A strut locks a pair of pliers by passing dead centre. Its upper end turns on a 4.9 mm rivet in a handle channel 4.4 mm wide inside. From that rivet, with the tool locked, its lower end is centred at (19.5, -49.5), y pointing toward the jaws.

There it pushes on the flat tip of an 8 mm screw lying along y, 5 mm below the centre. It also slides on a flat floor 5.2 mm beyond the centre in x, tilting as it goes. A 4 mm spring pin, 8 mm long, crosses it 1 mm short of that centre in x and keeps it in its track, whose slot is 4.6 mm wide. The thrust is 3,050 N. A release lever bears on its edge 32 mm from the rivet with 95 N. After 58 degrees of folding, anticlockwise in the handle, it must stop on the handle's rounded floor, 14 mm from the rivet. With the tool locked, that floor lies toward 193.5 degrees from the rivet, anticlockwise from x. 50,000 a year.

This is a flat strut in compression, so I blank it from 4 mm C45 plate, drill it, and harden it to 45 HRC for the sliding heel. Four millimetres passes the 4.6 mm slot and fits the 4.4 mm channel.

The outline wraps three circles. The heel has a radius of 5 mm, so it keeps the same height on the screw and the same distance from the floor as it tilts. The head's radius is 4.5 mm round a 5 mm hole. A 2 mm radius nose stands beyond the rivet and reaches the handle's floor at 58 degrees of fold. Its edges are coined down to a 1.6 mm land, because that floor is rounded and a full-width nose would ride on the bends.

The shank is at least 9 mm wide: 3,050 / (4 x 9) = 85 MPa. The straight edge gives the release lever its seat. The pin's hole is a press fit and leaves 2 mm of steel on its thinnest side.

The model, in CadQuery:

```python
"""Toggle link."""

import math

import cadquery as cq

ORIGIN = cq.Vector(0, 0)
C = cq.Vector(-17.5, -25.5)  # link's rivet in the moving handle, 1 mm past dead centre; C and E are measured from the jaw's pivot
E = cq.Vector(2, -75)  # link's heel, on the screw's axis
LINK_PIN = E - cq.Vector(1, 0)  # its ends run behind the fixed handle's turned-in edges
LINK_PIN_D = 4
OPEN = -58  # the toggle's fold when wide open; even with the jaws held shut, the link's pin is still behind those edges
SHEET = 2
PLATE = 4
SIDE_PLAY = 0.4
NARROW = PLATE + SIDE_PLAY + 2 * SHEET  # moving handle at link and lever
LINK_RIVET = (5, 7, 2.2, NARROW)
LINK_HEAD_R, HEEL_R = 4.5, 5
LINK_NOSE, NOSE_R = cq.Vector(-2.5, 14.5), 2  # opening stop on the handle's floor
NOSE_LAND, NOSE_BEVEL = 1.6, 2
LINK_FLOOR = 193.5


LINK_HOLES = [(ORIGIN, LINK_RIVET[0]), (LINK_PIN - C, LINK_PIN_D)]


def nose_bevels(angle):
    """What coining takes off both edges of the nose that reaches furthest toward this angle."""
    a = math.radians(angle)
    tip = LINK_NOSE.dot(cq.Vector(math.cos(a), math.sin(a))) + NOSE_R
    return (
        cq.Workplane("XZ")
        .polyline([(tip, NOSE_LAND / 2), (tip + 1, NOSE_LAND / 2), (tip + 1, PLATE / 2), (tip - NOSE_BEVEL, PLATE / 2)])
        .close()
        .extrude(30, both=True)
        .mirror("XY", union=True)
        .rotate((0, 0, 0), (0, 0, 1), angle)
    )


outline = cq.Sketch()
for centre, radius in ((LINK_NOSE, NOSE_R), (ORIGIN, LINK_HEAD_R), (E - C, HEEL_R)):
    outline = outline.arc(centre, radius, 0.0, 360.0)
outline = outline.hull()

link = cq.Workplane("XY").placeSketch(outline).extrude(PLATE / 2, both=True)
link = link.cut(nose_bevels(LINK_FLOOR + OPEN))
for centre, d in LINK_HOLES:
    link = link.cut(cq.Workplane("XY").pushPoints([centre]).circle(d / 2).extrude(PLATE, both=True))

result = link
```
